The tines of a scrap grab swing on 55 mm pins, and one of these caps at each end keeps the pin from creeping out. The pin's end is flush with the outer face of the plate that carries it and has a central M12 thread, 26 mm deep; beyond that face there is 30 mm of room before the next tine's sector. Side loads on the tine go into the plates, so the cap sees only the pin's friction, but scrap scrapes across it all day in the open. We need 800 a year.

Scrap is the real load here, not the pin. A hexagon head would be worn round or torn off, so the M12 screw is countersunk and its head lies flush.

The cap is a plain disc turned from S355, 62 mm across. It overlaps the 55 mm bore by 3.5 mm all round, enough to stop the pin when the only push is friction. It is 18 mm thick, which buries the screw head with about 11 mm of steel beneath it and lets a 40 mm screw reach 22 mm into the pin. It also leaves 12 mm of the room free.

A 6 mm chamfer round the outer edge gives sliding scrap a slope instead of a corner to catch on. Turning makes the disc, the chamfer and the countersink in one clamping.

The model, in CadQuery:

```python
"""Pivot cap."""

import cadquery as cq

PIVOT_CAP_D, PIVOT_CAP_T, PIVOT_CAP_EDGE = 62, 18, 6

cap = (
    cq.Workplane("XY")
    .circle(PIVOT_CAP_D / 2)
    .extrude(PIVOT_CAP_T)
    .faces(">Z")
    .edges()
    .chamfer(PIVOT_CAP_EDGE)
    .faces(">Z")
    .workplane(origin=(0, 0, PIVOT_CAP_T))
    .cskHole(13.5, 27.1, 90)
)

result = cap
```
